- Job: a fixed arm on the side of a robot's service stand, on which unplugged cables are hung in coils.
- Stands out level from the flat outer face of an upright steel post, 150 mm wide with a 5 mm wall. Its axis is on the post's centreline.
- A steel end plate, 98 mm high, 58 mm wide and 8 mm thick, closes the far end. It must stand proud by at least 3 mm all round, so that coils cannot slide off.
- Clear hanging length: at least 350 mm.
- Load: 500 N, taken at the far end.
- Indoors, in a workshop; painted together with the stand.
- 30 a year.

The arm is a cantilever that has to be welded at both ends, so I take S235 rectangular tube, sawn square. It is 400 mm long, 50 more than the coils need.

The end plate sets the largest section. A tube 90 mm high and 50 mm wide leaves a 4 mm lip all round. It stands on edge, because the load is vertical.

With a 3 mm wall the section modulus is about 18,000 mm3. At the post, 500 N x 400 mm gives about 11 MPa, so the wall is chosen for easy welding and hard knocks, not for strength.

Post and end plate close the tube completely. A 7 mm hole in the middle of the underside lets hot air out during welding, and there it collects no dirt.

The part in CadQuery (millimetres):

```python
"""Side arm."""

import cadquery as cq

SIDE_ARM_L = 400
SIDE_ARM_H = 90
SIDE_ARM_W = 50
SIDE_ARM_WALL = 3


def tube(length, w, h, wall, radius):
    outer = cq.Workplane("YZ").rect(w, h).extrude(length).edges("|X").fillet(radius)
    inner = (
        cq.Workplane("YZ")
        .rect(w - 2 * wall, h - 2 * wall)
        .extrude(length)
        .edges("|X")
        .fillet(radius - wall)
    )
    return outer.cut(inner)


def make_side_arm():
    arm = tube(SIDE_ARM_L, SIDE_ARM_W, SIDE_ARM_H, SIDE_ARM_WALL, 2 * SIDE_ARM_WALL)
    vent = (
        cq.Workplane("XY", origin=(SIDE_ARM_L / 2, 0, -SIDE_ARM_H / 2))
        .circle(7 / 2)
        .extrude(SIDE_ARM_WALL)
    )
    return arm.cut(vent)


result = make_side_arm()
```
